Please draw the plate that closes the bottom of a bench-top synthesizer and carries it. Take the middle of the plate's underside as datum, x right, y back; the machine runs from y -95 to 95.

The shell's lips, 4 thick, come in from both sides and end at x ±70, with their undersides level with the datum. Four posts with M4 threads stand on the plate at (±38, -47) and (±60, 71). The front cover has M4 threads at (±36, -89). Four stick-on rubber feet, 10 across and 3 high, go under it at (±56, -54) and (±56, 82). A motor ends 5 above the datum near the right edge.

The machine weighs up to 8 kg, and a second one may stand on it. The plate comes off for repairs. Yearly need: 80.

Sixteen kilograms on four feet is about 40 N each, and no foot is more than 20 from a post, so strength decides nothing here. The lips do: a 4 mm plate lies level with them above and below and leaves 1 under the motor.

It is laser-cut from 5052-H32 sheet, 139 x 190, which leaves a seam of 0.5 to each lip. It needs no bends.

Six M4 holes match the posts and the front cover. They are countersunk from below, 8.96 across, so the heads lie flush and the machine stands on its 3 mm feet alone. The front pair keeps 1.5 of metal between countersink and edge. All six screws are reached from underneath; taking out the front pair frees the front cover as well.

CAD program (CadQuery, mm):

```python
"""Base plate."""

import cadquery as cq

DEPTH = 190
WALL = 4
GAP = 0.5  # seam between the shell and the panels
SEAM_X = 70  # the shell turns under as far as this
POSTS = [(-38, -47), (38, -47), (-60, 71), (60, 71)]
FASCIA_SCREWS = [(-36, -89), (36, -89)]
CLEAR = {2: 2.4, 3: 3.4, 4: 4.5}
SINK = {3: 6.72, 4: 8.96}  # ISO 10642

base = (
    cq.Workplane("XY")
    .box(2 * (SEAM_X - GAP), DEPTH, WALL, centered=(True, True, False))
    # countersunk from below; YX looks down and takes y first
    .copyWorkplane(cq.Workplane("YX"))
    .pushPoints([(y, x) for x, y in POSTS + FASCIA_SCREWS])
    .cskHole(CLEAR[4], SINK[4], 90)
)

result = base
```
